- Goes under the head of each floor anchor of a 270 kg robot arm, and spreads the head's pressure over the cast foot.
- Anchor: M14, with a round head 21 mm across.
- Below it: a machined iron boss, 36 mm across, with a 15.5 mm hole on the same axis.
- Load: the anchor is drawn down to 30 kN, and the robot's moments tug at it in both directions.
- Room: a round wall of the base stands beside the boss; everything within 35 mm of the anchor's axis is free.
- Environment: coolant and grinding dust on a workshop floor.
- 1,600 a year, four to a robot.

The head alone bears on π/4 × (21² − 15.5²) = 158 mm², so 30 kN presses at 190 MPa. The foot's ductile iron would bear that, since its common grades yield at 250 MPa or more. But the head scores its seat each time it is tightened, and a washer is sooner renewed than a base. A thick washer passes the force on to the whole boss, π/4 × (36² − 15.5²) = 829 mm², at about 36 MPa.

Mild steel S235 still bears the 190 MPa under the head. I make it 6 mm thick, so that it stays stiff between the head and the boss's edge, and 52 mm across. It then covers the boss all round with 8 mm to spare, and keeps 9 mm inside the free room. The hole is 15.5 mm, like the foot's.

It is a flat ring, so it is laser cut from plate with no tool to pay for, tumbled to take off the sharp edges, and blackened.

CAD program (CadQuery, mm):

```python
"""Anchor washer."""

import cadquery as cq

CLEARANCE = {3: 3.4, 4: 4.5, 5: 5.5, 6: 6.6, 8: 9, 10: 11, 12: 13.5, 14: 15.5}

ANCHOR_D = 14
WASHER_D, WASHER_T = 52, 6

washer = (
    cq.Workplane("XY")
    .circle(WASHER_D / 2)
    .circle(CLEARANCE[ANCHOR_D] / 2)
    .extrude(WASHER_T)
)

result = washer
```
